We need a soft end for the foot of a 430 g drone, so that it lands quietly and doesn't slide on a table.

The foot is a hollow plastic cone. Its flat bottom is 9.2 mm across and must stand 2.2 mm above the ground. In its middle is a plain 5.6 mm hole through a floor 1.3 mm thick. Above the floor there is at least 15 mm of free height. The tip goes in from below by hand and must stay in when the drone is dragged off grass.

When someone leans on the drone, each tip takes 25 N straight down. Expect dry outdoor use from 0 to 40 °C. Each drone has four, which makes 400,000 a year, so it has to be very cheap.

One soft moulding can both cushion the foot and hold itself in, so there is no glue or screw to pay for. I choose TPE, which is injection moulded in a short cycle.

The pad is 7.6 mm across and 2.2 mm thick, which sets the foot's height. It stays inside the 9.2 mm bottom, with a 1.5 mm radius at the ground so that its edge doesn't catch. Its shoulder around the hole is 20.7 mm², so 25 N presses at 1.2 MPa.

The stem fills the 5.6 mm hole. Just above the 1.3 mm floor it swells to 6.4 mm, a hook of 0.4 mm all round, then tapers to 5.2 mm to find the hole. A blind bore of 2.2 to 2.6 mm runs down the stem to the level of the shoulder. It lets the barb squeeze inward through the hole, and also lets it strip from the mould without slides.

CAD program (CadQuery, mm):

```python
"""Foot tip."""

import cadquery as cq

FOOT = [(2.2, 4.6, 4.6, 4.8), (9, 7.4, 7.7, 7.9), (16, 10.3, 11, 12), (23, 13, 14.2, 15.8)]
FOOT_WALL = 1.3
TIP_D, TIP_STEM, TIP_H = 7.6, 5.6, 6

seat = FOOT[0][0]
tip = (
    cq.Workplane("XZ")
    .polyline([
        (0, 0), (TIP_D / 2 - 0.6, 0), (TIP_D / 2, seat), (TIP_STEM / 2, seat),
        (TIP_STEM / 2, seat + FOOT_WALL), (TIP_STEM / 2 + 0.4, seat + FOOT_WALL + 0.3),
        (TIP_STEM / 2 - 0.2, TIP_H), (1.3, TIP_H), (1.1, seat), (0, seat),
    ])
    .close()
    .revolve(360, (0, 0), (0, 1))
    .faces("<Z").edges().fillet(1.5)
)

result = tip
```
